Job: grip one pin of a 16 A appliance inlet and join it to a 1.5 mm² stranded conductor, 1.5 mm across the bunch. Datum: centre line of the contact's pocket, y toward the cord.

The pin is 2 mm thick and 5 to 6 wide, centred at x = 0 or -0.5. It enters from the front and reaches at least y = -7. The pocket is 7.5 x 4.7 mm at its floor, y = -17.8, and widens 0.5° a side to the rear. Apart from the pin's path, rails fill it from x = 2 to the right-hand wall, ahead of y = -3.5; the contact must catch on them when the pin withdraws.

A post at y = 1.1, left of x = 0, takes the push. Its tongue, 2.8 x 2.4 mm, reaches forward to y = -2.4 and should locate the contact. The core's insulation starts at y = 7.5, and the core leaves at x = 3.35.

Withdrawal should take 5 to 20 N a contact. Pins reach 70 °C. Quantity: 600,000 a year.

One piece of 0.8 mm C260 brass, tinned, serves as spring, conductor and crimp. At 600,000 a year it comes from a progressive die, with inside bends of at least 1.2 mm.

The strip folds into a channel 4.1 mm high, which slides over the tongue. Its front edge bears on the rails and its rear edge on the post. Two leaves, 5.2 mm wide, run forward beside the rails and flare at the lips to admit the pin.

They stand 1.25 mm apart, so a 2 mm pin opens each by 0.375 mm. The estimated force is 10.7 N a leaf. With friction of 0.25, the contact holds 2 x 10.7 x 0.25 = 5.4 N, close to the lower limit and to be tested. Stress at the leaf's root is 10.7 x 10.45/0.555 = 202 MPa. The fold, which twists as the leaves open, is strained more, by about 0.3%: 0.003 x 110,000 = 330 MPa. The strip must therefore be ordered hard (H04), which yields at about 435 MPa; soft or quarter-hard brass would take a set.

Behind a 2 mm neck the fold becomes the crimp barrel, 4 mm long and 2.9 mm across when closed. The neck has 4.9 mm² of section: 16/4.9 = 3.3 A/mm².

CAD program (FreeCAD, mm):

```python
"""Socket contact. A channel whose flanges run forward as two flared leaves; behind a notch its fold is the crimp barrel."""

import math

import FreeCAD as App
import Part
from FreeCAD import Vector

STRIP_T, BEND_R, BOX_H = 0.8, 1.2, 4.1
BOX_Y, BOX_END, BOX_X, WEB_X = -3.5, 1, -3.6, 3.75
LEAF_W, LEAF_ROOT, LEAF_L, LEAF_ANGLE = 5.2, 1, 9.7, 3.8  # the leaves stand 1.25 apart; leaf and fold together give 0.375 to a blade, at 10.7 N and 0.3% of strain
LIP_L, LIP_ANGLE = 1.2, 20
WIRE_D = 1.3  # 1.5 mm2 of strands as the crimp squeezes them, drawn as one rod
CRIMP_Y, CRIMP_END = 3, 7
CRIMP_D = WIRE_D + 2 * STRIP_T  # the closed barrel is drawn without its seam
CRIMP_X, FOLD_X = WEB_X - CRIMP_D / 2, WEB_X - BOX_H / 2
NECK_WALL = 0.45  # past the fold


def outline(*runs):
    """The wire along the runs: two points make a line, three an arc."""
    curves = [Part.Arc(*run) if len(run) == 3 else Part.LineSegment(*run) for run in runs]
    return Part.Wire([curve.toShape() for curve in curves])


def trough(y, d):
    """The contact's neck at y: the fold, curled to the diameter d, and its two low walls."""
    half = math.radians(90 * (BOX_H - STRIP_T) / (d - STRIP_T))
    x = WEB_X - d / 2
    wall_x, wall_z = -NECK_WALL * math.sin(half), NECK_WALL * math.cos(half)
    outer_x, outer_z = x + d / 2 * math.cos(half), d / 2 * math.sin(half)
    inner_x, inner_z = x + (d / 2 - STRIP_T) * math.cos(half), (d / 2 - STRIP_T) * math.sin(half)
    a = Vector(outer_x + wall_x, y, -outer_z - wall_z)
    b = Vector(outer_x, y, -outer_z)
    c = Vector(outer_x, y, outer_z)
    d = Vector(outer_x + wall_x, y, outer_z + wall_z)
    e = Vector(inner_x + wall_x, y, inner_z + wall_z)
    f = Vector(inner_x, y, inner_z)
    g = Vector(inner_x, y, -inner_z)
    h = Vector(inner_x + wall_x, y, -inner_z - wall_z)
    return outline(
        (a, b),
        (b, Vector(WEB_X, y, 0), c),
        (c, d),
        (d, e),
        (e, f),
        (f, Vector(WEB_X - STRIP_T, y, 0), g),
        (g, h),
        (h, a),
    )


def ahead(length, angle):
    """A step towards the front, tilted to the contact's axis by the angle."""
    a = math.radians(angle)
    return Vector(0, -length * math.cos(a), -length * math.sin(a))


root = Vector(BOX_X, BOX_Y, (BOX_H - STRIP_T) / 2)
knee = root + ahead(LEAF_ROOT, 0)
throat = knee + ahead(LEAF_L, LEAF_ANGLE)
lip = throat + ahead(LIP_L, -LIP_ANGLE)

# the strip's centre line: the ends of its straights and the middles of its bends, each with its tilt
bend_r = BEND_R + STRIP_T / 2
knee_half = math.radians(LEAF_ANGLE / 2)
throat_half = math.radians((LEAF_ANGLE + LIP_ANGLE) / 2)
knee_t = bend_r * math.tan(knee_half)
throat_t = bend_r * math.tan(throat_half)
knee_tilt = LEAF_ANGLE / 2
throat_tilt = (LEAF_ANGLE - LIP_ANGLE) / 2
stations = [
    (root, 0),
    (knee - ahead(knee_t, 0), 0),
    (knee + ahead(bend_r / math.cos(knee_half) - bend_r, knee_tilt + 90), knee_tilt),
    (knee + ahead(knee_t, LEAF_ANGLE), LEAF_ANGLE),
    (throat - ahead(throat_t, LEAF_ANGLE), LEAF_ANGLE),
    (throat + ahead(bend_r / math.cos(throat_half) - bend_r, throat_tilt - 90), throat_tilt),
    (throat + ahead(throat_t, -LIP_ANGLE), -LIP_ANGLE),
    (lip, -LIP_ANGLE),
]
outer = [p + ahead(STRIP_T / 2, a - 90) for p, a in stations]
inner = [p - ahead(STRIP_T / 2, a - 90) for p, a in stations]

leaf_wire = outline(
    (outer[0], outer[1]),
    (outer[1], outer[2], outer[3]),
    (outer[3], outer[4]),
    (outer[4], outer[5], outer[6]),
    (outer[6], outer[7]),
    (outer[7], inner[7]),
    (inner[7], inner[6]),
    (inner[6], inner[5], inner[4]),
    (inner[4], inner[3]),
    (inner[3], inner[2], inner[1]),
    (inner[1], inner[0]),
    (inner[0], outer[0]),
)
leaf = Part.Face(leaf_wire).extrude(Vector(LEAF_W, 0, 0))

corners = [
    Vector(x, BOX_END, z)
    for x, z in [
        (BOX_X, BOX_H / 2),
        (FOLD_X, BOX_H / 2),
        (FOLD_X, -BOX_H / 2),
        (BOX_X, -BOX_H / 2),
        (BOX_X, -BOX_H / 2 + STRIP_T),
        (FOLD_X, -BOX_H / 2 + STRIP_T),
        (FOLD_X, BOX_H / 2 - STRIP_T),
        (BOX_X, BOX_H / 2 - STRIP_T),
    ]
]
box_wire = outline(
    (corners[0], corners[1]),
    (corners[1], Vector(WEB_X, BOX_END, 0), corners[2]),
    (corners[2], corners[3]),
    (corners[3], corners[4]),
    (corners[4], corners[5]),
    (corners[5], Vector(WEB_X - STRIP_T, BOX_END, 0), corners[6]),
    (corners[6], corners[7]),
    (corners[7], corners[0]),
)
box = Part.Face(box_wire).extrude(Vector(0, BOX_Y - BOX_END, 0))

neck = Part.makeLoft(
    [
        trough(BOX_END, BOX_H),
        trough((BOX_END + CRIMP_Y) / 2, (BOX_H + CRIMP_D) / 2),
        trough(CRIMP_Y, CRIMP_D),
    ],
    True,
)

barrel_base, barrel_axis = Vector(CRIMP_X, CRIMP_Y, 0), Vector(0, 1, 0)
barrel = Part.makeCylinder(CRIMP_D / 2, CRIMP_END - CRIMP_Y, barrel_base, barrel_axis).cut(
    Part.makeCylinder(WIRE_D / 2, CRIMP_END - CRIMP_Y, barrel_base, barrel_axis)
)

result = (
    box.fuse(leaf)
    .fuse(leaf.mirror(Vector(0, 0, 0), Vector(0, 0, 1)))
    .fuse(neck)
    .fuse(barrel)
    .removeSplitter()
)
Part.show(result)
```
